The upper arm of a small robot joins shoulder and elbow and houses both their motors. Datum: shoulder pivot, along y; the elbow pivot is parallel to it at z 210.

- The neighbouring links fill y ±40 at both pivots, with radii of 50 (shoulder) and 37.5 (elbow).
- Shoulder gear: 63 mm body, flange 79 seated at y 50, six M4 and a 4 mm pin on 71.
- Elbow gear: 56 mm body, flange 73 seated at y 49, six M4 and a 4 mm pin on 65.
- Hollow bearing pins opposite, seated at y −47: pilot 44, flange 62, four M4 on 53.
- Two motors, 40 mm square and 84 long, along y: faces at y 50, centres at z 88.4 and 132.1, plate screws M4 at x ±27.
- Removable stops through the −y side: 16 × 23 at radius 34 (6.7 kN), on two M5 34 apart; 8 × 21 at radius 28.5 (3.1 kN), on two M4 29 apart.
- Covers meet it at y ±54, each on four M3 screws.
- Also on the −y side: two cable clamps (M4 at x −27, z 80 and 160, seated at y −50), a block of hose couplings (M3 at x −30, z 120, seated at y −47), an earth screw (M4 at x 29, z 110, seated at y −54), and at radius 27 from each pivot a 4 mm gauge pin that holds the joint at a known angle while its encoder is set.
- The forearm, 92 × 108 mm, rolls in front of the arm (−x). Its axis passes 75 mm from the elbow pivot and at full bend lies 20° from the arm's; the forearm starts 88 mm along it.
- Peak 70 N m; 1,000 a year.

Gears on one side and bearing pins on the other call for two cheeks with a link between them at each end. Two bare cheeks would twist against each other, so a closed box joins them in the middle, and the motors lie inside it.

Sand casting in A356 forms this in one piece, with one core between the cheeks and one in the box. It is then heat-treated to T6, milled from both sides and painted, with the milled seats, bores and threads masked: the fits and the earth screw need bare metal. Bolted plates would put joints in the load path and need aligning.

The cheeks start at y ±42, 2 mm clear of the links. The −y cheek is 5 mm thick at its milled seats and 6.5 mm elsewhere. The other is 8 mm at the shoulder gear and 7 mm at the elbow gear, which gives their M4 screws more thread. The box walls are 4.5 mm.

A window 43 mm wide lets both motors in from the side. Each stop passes through a close window in the cheek, so the cheek's edge takes the shear of the blow. The blow lands about 8 mm beyond the cheek's inner face, and the screws keep the stop from tipping.

The model, in FreeCAD:

```python
"""Upper arm."""

import math
import FreeCAD as App
import Part
from FreeCAD import Vector

UPPER_ARM = 210
WALL = 4.5
DRAFT = 1.5
STOCK, SKIM = 2, 1.5  # machining stock on large and on small faces
LEAD_IN = 0.5
PITCH = {3: 0.5, 4: 0.7}
BOSS_R = 4.5
CHEEK_IN, CHEEK = 42, 5
ARM_HEAD_R, ARM_TOP_R, ARM_SEAM, ARM_RIM = 55, 42.5, 54, 4
MOTOR_SEAT, ARM_EARTH_AT = 50, (29, 110)
ARM_CONTOUR = [(0, 0, ARM_HEAD_R), (65, 50, -25), (77, 175, -40), (0, UPPER_ARM, ARM_TOP_R), (646, 62, 700)]
ARM_BOX = [(0, 84, 30), (15, 88, 23), (20, 148, 16), (0, 148, 22), (-21, 146, 16), (-15, 88, 23)]
ARM_BOX_ENDS = [(0, 84, 30), (15, 88, 23), (20, 148, 16), (0, 148, 22), (-30, 143, 17), (-20, 101, 31)]
ARM_COVER_SCREWS = [(-35, 177), (26, 177), (-43, 42), (30, 42)]  # x, z
TRUNK_X, ARM_CLAMPS, ARM_CLAMP_SEAT = -15, {"lower": 80, "upper": 160}, 50
COUPLING_SCREW = 15
BIG = dict(screw=4, slots=54)
GEAR2 = dict(d=79, circle=71, screw=4, count=6, body=63, seat=50)
GEAR3 = dict(d=73, circle=65, screw=4, count=6, body=56, seat=49)
TRUNK_CLAMP = dict(bundle=11, wide=9, thick=2, screw=4)
DOG2 = dict(radius=34, angle=-90, wide=16, tongue=10, corner=2.6, screw=5, screws=34)
DOG3 = dict(radius=28.5, angle=106, wide=8, tongue=8, corner=1.6, screw=4, screws=29)
PAD_THICK = 6
DOG_PLAY = 0.1
GAUGE_PIN = 4
GAUGE_CIRCLE = 54
BELT_PITCH = 3
STAGE2 = dict(wheel=32, pinion=22, belt=86)  # numbers of teeth
STAGE3 = dict(wheel=32, pinion=24, belt=80)
ARM_TRUNNION = dict(d=62, circle=53, screw=4, pilot=44, seat=CHEEK_IN + CHEEK, cheek=CHEEK)


def clip_eye(size):
    return size["bundle"] / 2 + size["thick"] + size["wide"] / 2


def pitch_radius(teeth):
    return teeth * BELT_PITCH / math.tau


def centres(stage):
    """The distance between two pulleys at which their belt is taut."""
    free = BELT_PITCH * (stage["belt"] - (stage["wheel"] + stage["pinion"]) / 2)
    return round((free + math.sqrt(free ** 2 - 8 * pitch_radius(stage["wheel"] - stage["pinion"]) ** 2)) / 4, 2)


ARM_SEAT = CHEEK_IN + CHEEK
J2_MOTOR_Z, J3_MOTOR_Z = centres(STAGE2), UPPER_ARM - centres(STAGE3)


def side_plane(y):
    """The side view's plane at y."""
    return App.Placement(Vector(0, y, 0), App.Rotation(Vector(1, 0, 0), 90))


def across(x=0, z=0, side=1):
    """The plane on the arm's middle whose normal is the line along y through (x, z)."""
    return App.Placement(Vector(x, 0, z), App.Rotation(Vector(1, 0, 0), -90 * side))


def offset(plane, distance):
    """The plane moved along its normal."""
    return plane * App.Placement(Vector(0, 0, distance), App.Rotation())


def turned_by(plane, angle):
    return plane * App.Placement(Vector(0, 0, 0), App.Rotation(Vector(0, 0, 1), angle))


def on_circle(diameter, count, first=0.0):
    turns = [math.radians(first + 360 * k / count) for k in range(count)]
    return [(diameter / 2 * math.cos(turn), diameter / 2 * math.sin(turn)) for turn in turns]


def slope(depth, angle=DRAFT):
    return abs(depth) * math.tan(math.radians(angle))


def contour(circles, inset=0.0):
    """The closed outline round a chain of circles, moved inward by inset."""
    rings = [(Vector(x, y, 0), r - inset) for x, y, r in circles]
    pairs = list(zip(rings, rings[1:] + rings[:1]))
    normals = [math.atan2((b - a).y, (b - a).x) - math.acos((ra - rb) / (b - a).Length) for (a, ra), (b, rb) in pairs]

    def on(ring, angle):
        return ring[0] + Vector(math.cos(angle), math.sin(angle), 0) * ring[1]

    edges = []
    for k, (ring, following) in enumerate(pairs):
        start, end = normals[k - 1], normals[k]
        turn = (end - start) % math.tau if ring[1] > 0 else -((start - end) % math.tau)
        edges.append(Part.Arc(on(ring, start), on(ring, start + turn / 2), on(ring, end)).toShape())
        edges.append(Part.LineSegment(on(ring, end), on(following, end)).toShape())
    return Part.Wire(edges)


def oblong(u, v, radius):
    """The chain of circles of a rounded rectangle."""
    return [(u[0] + radius, v[0] + radius, radius), (u[1] - radius, v[0] + radius, radius), (u[1] - radius, v[1] - radius, radius), (u[0] + radius, v[1] - radius, radius)]


def prism(circles, start, end, plane):
    solid = Part.Face(contour(circles)).extrude(Vector(0, 0, end - start))
    return solid.transformed(offset(plane, start).toMatrix())


def side_contour(circles, y, inset):
    return contour(circles, inset).transformed(side_plane(y).toMatrix())


def lofted(circles, levels):
    """A contour carried across the arm through levels (y, inset)."""
    return Part.makeLoft([side_contour(circles, y, inset) for y, inset in levels], True, True)


def spun(profile, plane):
    """A profile of (radius, height) corners revolved about the plane's normal."""
    outline = Part.makePolygon([Vector(r, 0, z) for r, z in profile + profile[:1]])
    solid = Part.Face(outline).revolve(Vector(0, 0, 0), Vector(0, 0, 1), 360)
    return solid.transformed(plane.toMatrix())


def rod(radius, start, end, plane, draft):
    """A round boss along the plane's normal; it has its radius at end and widens by its draft toward start."""
    return spun([(0, start), (radius + slope(end - start, draft), start), (radius, end), (0, end)], plane)


TAP_RUN_OUT, DRILL_POINT = 3, 0.18  # pitches drilled past a blind thread; height of the point in diameters


def spun_at(profile, plane, points):
    return [spun(profile, plane * App.Placement(Vector(u, v, 0), App.Rotation())) for u, v in points]


def bore(plane, d, depth, fit=False, points=((0, 0),)):
    """Flat-ended bores or through holes; a fit has a lead-in at its mouth."""
    r = d / 2
    mouth = [(r + LEAD_IN, 0), (r, -LEAD_IN)] if fit else [(r, 0)]
    return spun_at([(0, 0), *mouth, (r, -depth), (0, -depth)], plane, points)


def blind_tap(plane, d, depth, points=((0, 0),)):
    """Blind threaded holes with their core drilled deeper."""
    r = d / 2
    core = round(d - PITCH[d], 2)
    floor = depth + TAP_RUN_OUT * PITCH[d]
    profile = [(0, 0), (r, 0), (r, -depth), (core / 2, -depth), (core / 2, -floor), (0, -floor - DRILL_POINT * core)]
    return spun_at(profile, plane, points)


def pocket(plane, circles, depth):
    return [prism(circles, -depth, 0, plane)]


def sunk(plane, d, top, floor):
    """A bore given by the heights of its mouth and floor."""
    return bore(offset(plane, top), d, top - floor)


def dog_shank(dog, play=0.0):
    """The spans of the shank of a removable stop (dog), along the radius and across it; the buffer pads on the stop's tip pass where the shank does."""
    wide, long = dog["wide"] / 2 + play, dog["tongue"] / 2 + PAD_THICK + 0.5 + play
    return (dog["radius"] - wide, dog["radius"] + wide), (-long, long)


def dog_screws(dog):
    return [(dog["radius"], side * dog["screws"] / 2) for side in (1, -1)]


def cheek_features(x, z, gear, trunnion, stop, seam, turn):
    """What the two cheeks of a fork carry: a reducer at +y, and a trunnion at -y."""
    far, near = across(x, z), turned_by(across(x, z, -1), stop["angle"])
    inside = trunnion["seat"] - trunnion["cheek"]
    seat, thick = offset(far, gear["seat"]), gear["seat"] - inside
    trunnion_seat = offset(near, trunnion["seat"])
    return [
        # reducer seat, pilot, screws and pin
        sunk(far, gear["d"] + 1, seam, gear["seat"]),
        bore(seat, gear["body"], thick + 0.5, True),
        bore(seat, gear["screw"], thick, points=on_circle(gear["circle"], gear["count"], turn)),
        bore(seat, gear["screw"], thick, points=on_circle(gear["circle"], 1, turn + 90)),
        # trunnion seat, pilot and screws
        sunk(near, trunnion["d"] + 1, seam, trunnion["seat"]),
        bore(trunnion_seat, trunnion["pilot"], trunnion["cheek"] + 0.5, True),
        bore(trunnion_seat, trunnion["screw"], trunnion["cheek"], points=on_circle(trunnion["circle"], 4, 45)),
    ]


def dog_seat_features(z, dog):
    """In the upper arm's near cheek: the dog's seat, the window that takes its shear, and the gauge hole."""
    seat = offset(turned_by(across(0, z, -1), dog["angle"]), ARM_SEAT)
    return [
        pocket(offset(seat, STOCK), [(u, v, (dog["wide"] + 1) / 2) for u, v in dog_screws(dog)], STOCK),
        pocket(seat, oblong(*dog_shank(dog, DOG_PLAY), dog["corner"]), CHEEK + 0.5),
        bore(seat, dog["screw"], CHEEK, points=dog_screws(dog)),
        bore(seat, GAUGE_PIN, CHEEK, points=on_circle(GAUGE_CIRCLE, 1, 90)),
    ]


def cover_holes(screws, depth):
    return [blind_tap(offset(across(x, z, side), ARM_SEAM), 3, depth) for side in (1, -1) for x, z in screws]


def arm_box(inset, half):
    """The motor box between the cheeks; its front is scooped to clear the rolling forearm."""
    sections = [side_contour(circles, y, inset) for y, circles in ((-half, ARM_BOX_ENDS), (0, ARM_BOX), (half, ARM_BOX_ENDS))]
    return Part.makeLoft(sections, True, False, False, 8)


ARM_WINDOW = oblong((-21.5, 21.5), (J2_MOTOR_Z - 22.5, J3_MOTOR_Z + 22.5), 5)
ARM_CLAMP_SCREWS, PARTING_Z = [(TRUNK_X - clip_eye(TRUNK_CLAMP), z) for z in ARM_CLAMPS.values()], sum(ARM_CLAMPS.values()) / 2


def upper_arm_casting():
    outer = ARM_SEAM + STOCK
    cheeks = []
    for side, floor in ((1, MOTOR_SEAT + SKIM), (-1, ARM_SEAT + SKIM)):
        cheek = lofted(ARM_CONTOUR, [(side * CHEEK_IN, -slope(ARM_SEAM - CHEEK_IN)), (side * outer, slope(STOCK))])
        cheek = cheek.cut(lofted(ARM_CONTOUR, [(side * floor, ARM_RIM + 0.3), (side * (outer + 1), ARM_RIM)]))
        for x, z in ARM_COVER_SCREWS + [ARM_EARTH_AT] * (side < 0):
            lug = [(x, z, BOSS_R), (x + math.copysign(4, x), z, BOSS_R)]
            cheek = cheek.fuse(lofted(lug, [(side * ARM_SEAT, -0.3), (side * outer, 0)]))
        cheeks.append(cheek)
    bosses = [rod(BOSS_R, ARM_SEAT, ARM_CLAMP_SEAT + SKIM, across(x, z, -1), 3) for x, z in ARM_CLAMP_SCREWS]
    casting = cheeks[0].fuse([cheeks[1], *bosses, arm_box(0, CHEEK_IN + 1)])

    between = Part.makeBox(800, 2 * CHEEK_IN, 800, Vector(-400, -CHEEK_IN, -400))
    casting = casting.cut(arm_box(WALL, CHEEK_IN + 1).common(between))
    casting = casting.cut(prism(ARM_WINDOW, -outer, outer, side_plane(0)))
    for z, gear in ((0, GEAR2), (UPPER_ARM, GEAR3)):
        casting = casting.cut(rod(gear["body"] / 2 - STOCK, outer, CHEEK_IN - 1, across(0, z), 3))
        casting = casting.cut(rod(ARM_TRUNNION["pilot"] / 2 - STOCK, outer, CHEEK_IN - 1, across(0, z, -1), 3))
    return casting.removeSplitter()


def upper_arm_features():
    """The solids that each machining step takes away."""
    far, near = across(), across(side=-1)
    block_seat = offset(across(TRUNK_X - COUPLING_SCREW, PARTING_Z, -1), ARM_SEAT)
    clamp_seat = offset(near, ARM_CLAMP_SEAT)
    slots = [(side * BIG["slots"] / 2, -z) for z in (J2_MOTOR_Z, J3_MOTOR_Z) for side in (1, -1)]
    return [
        # cover seams
        [Part.makeBox(114, 30, 312, Vector(-57, ARM_SEAM, -57))],
        [Part.makeBox(114, 30, 312, Vector(-57, -ARM_SEAM - 30, -57))],
        # J2 and J3
        *cheek_features(0, 0, GEAR2, ARM_TRUNNION, DOG2, ARM_SEAM, -90),
        *cheek_features(0, UPPER_ARM, GEAR3, ARM_TRUNNION, DOG3, ARM_SEAM, 90),
        *dog_seat_features(0, DOG2),
        *dog_seat_features(UPPER_ARM, DOG3),
        # motor plate seat and screws
        pocket(offset(far, ARM_SEAM), oblong((-32.5, 32.5), (-J3_MOTOR_Z - 26, -J2_MOTOR_Z + 26), 6.5), ARM_SEAM - MOTOR_SEAT),
        bore(offset(far, MOTOR_SEAT), BIG["screw"], MOTOR_SEAT - CHEEK_IN, points=slots),
        # earth screw
        blind_tap(offset(across(*ARM_EARTH_AT, -1), ARM_SEAM), 4, 8.5),
        # clamp bosses, lower and upper clamp screw
        bore(offset(near, ARM_CLAMP_SEAT + STOCK), 12, STOCK, points=ARM_CLAMP_SCREWS),
        bore(clamp_seat, TRUNK_CLAMP["screw"], ARM_CLAMP_SEAT - CHEEK_IN, points=ARM_CLAMP_SCREWS[:1]),
        blind_tap(clamp_seat, TRUNK_CLAMP["screw"], 6.5, ARM_CLAMP_SCREWS[1:]),
        # coupling block seat and screw
        pocket(offset(block_seat, STOCK), oblong((-9, COUPLING_SCREW), (-5.1, 5.1), 3.2), STOCK),
        bore(block_seat, 3, CHEEK),
        # cover screws
        *cover_holes(ARM_COVER_SCREWS, 7),
    ]


arm = upper_arm_casting()
for feature in upper_arm_features():
    arm = arm.cut(feature)

result = arm.removeSplitter()
Part.show(result)
```
